Six ribs stand upright on the outside of a diving model's ABS dome. They carry three wire hoops and the perforated collar that holds the deck, under 0.5 kg in all. Positions are (radius, height) from the dome's centre.

The dome's outside radius is 150. Each rib starts on a flange at height 37. The hoops, lowered from above, are 3 mm wire at (146.5, 49), 2 mm at (136.5, 81) and 2 mm at (115, 109). The collar is a 1.2 mm sheet between a 4 mm bead at (95, 137.5) and a 3 mm bead at (77, 146), and rests on the ribs. At the inner bead it has a ledge for the deck, from radius 72 to 77.5 and from height 144 to 145.5. Beside two of the ribs a window pane ends 2.2 mm from the rib's mid-plane. Everything is bonded and lives in fresh water. We need six a year.

A flat profile is enough, so each rib is milled from 4 mm ABS sheet, which bonds to the dome like with like. A laser would melt the edges, too rough for the fits below, and drive poisonous fumes out of the ABS, hydrogen cyanide among them. A 2 mm cutter fits the smallest seat, which is 2.1 mm wide; only the small corner for the collar's ledge is filed square. At 4 mm it clears the window pane by 0.2 mm.

The inner edge is an arc of 150.1 mm radius that lies on the dome. The outer edge climbs in steps, one at each hoop. A step gives the wire a half-round seat, 0.1 mm over its diameter, that is open from above, so a hoop drops straight in. A round hole would need the wire threaded through all the ribs.

The top edge follows the underside of the collar, its two beads and its ledge with 0.05 mm of play, which locates the collar before the adhesive sets. Under the lowest hoop 2.8 mm remains above the dome. The share of one rib is below 1 N, so that is ample. The thinnest place is the lip outside that hoop, 0.95 mm at its top; it only keeps the wire in its seat until the adhesive sets.

The model, in build123d:

```python
"""Rib."""

from collections import namedtuple
from build123d import *

CUT = Mode.SUBTRACT
BOND = 0.1
LOWER_Z, LOWER_T, UPPER_T = 181, 20, 10
GASKET_GAP = 2
UPPER_Z = LOWER_Z + LOWER_T + GASKET_GAP
RIM_Z = UPPER_Z + UPPER_T
DOME_R = 150
DOME_CENTRE_Z = 176
RIM_H = RIM_Z - DOME_CENTRE_Z
RIB_T = 4
Hoop = namedtuple("Hoop", "r h d start end")
LOW_HOOP, MID_HOOP = Hoop(146.5, 49, 3, 35, 325), Hoop(136.5, 81, 2, -166, 166)
SIDE_HOOP = Hoop(115, 109, 2, 46.1, 164)
RIB_EDGE = [(149, RIM_H), (149, LOW_HOOP.h), (145, LOW_HOOP.h), (139, MID_HOOP.h), (135.5, MID_HOOP.h), (117.5, SIDE_HOOP.h), (114, SIDE_HOOP.h), (97, 135)]
OUTER_BEAD, INNER_BEAD, MESH_T = (95, 137.5, 4), (77, 146, 3), 1.2  # r, h, d
DECK_R = 75
DECK_Z = 321.5


def collar_section(grow=0):
    (r0, h0, d0), (r1, h1, d1) = OUTER_BEAD, INNER_BEAD
    half, ledge = MESH_T / 2 + grow, DECK_Z - DOME_CENTRE_Z
    with BuildSketch(Plane.XZ) as section:
        Polygon((r1, h1 - half), (r0, h0 - half), (r0, h0 + half), (r1, h1 + half), align=None)
        for r, h, d in (OUTER_BEAD, INNER_BEAD):
            with Locations((r, h)):
                Circle(d / 2 + grow)
        with Locations((DECK_R - 3 - grow, ledge - 1.5 - grow)):
            Rectangle(r1 - DECK_R + 3.5 + 2 * grow, 1.5 + 2 * grow, align=Align.MIN)
    return section.sketch


with BuildPart() as part:
    with BuildSketch(Plane.XZ) as outline:
        Polygon(*RIB_EDGE, OUTER_BEAD[:2], INNER_BEAD[:2], (INNER_BEAD[0], RIM_H), align=None)
        Circle(DOME_R + BOND, mode=CUT)
        for hoop in (LOW_HOOP, MID_HOOP, SIDE_HOOP):
            with Locations((hoop.r, hoop.h)):
                Circle((hoop.d + BOND) / 2, mode=CUT)
    extrude(outline.sketch - collar_section(BOND / 2), RIB_T / 2, both=True)

result = part.part
```
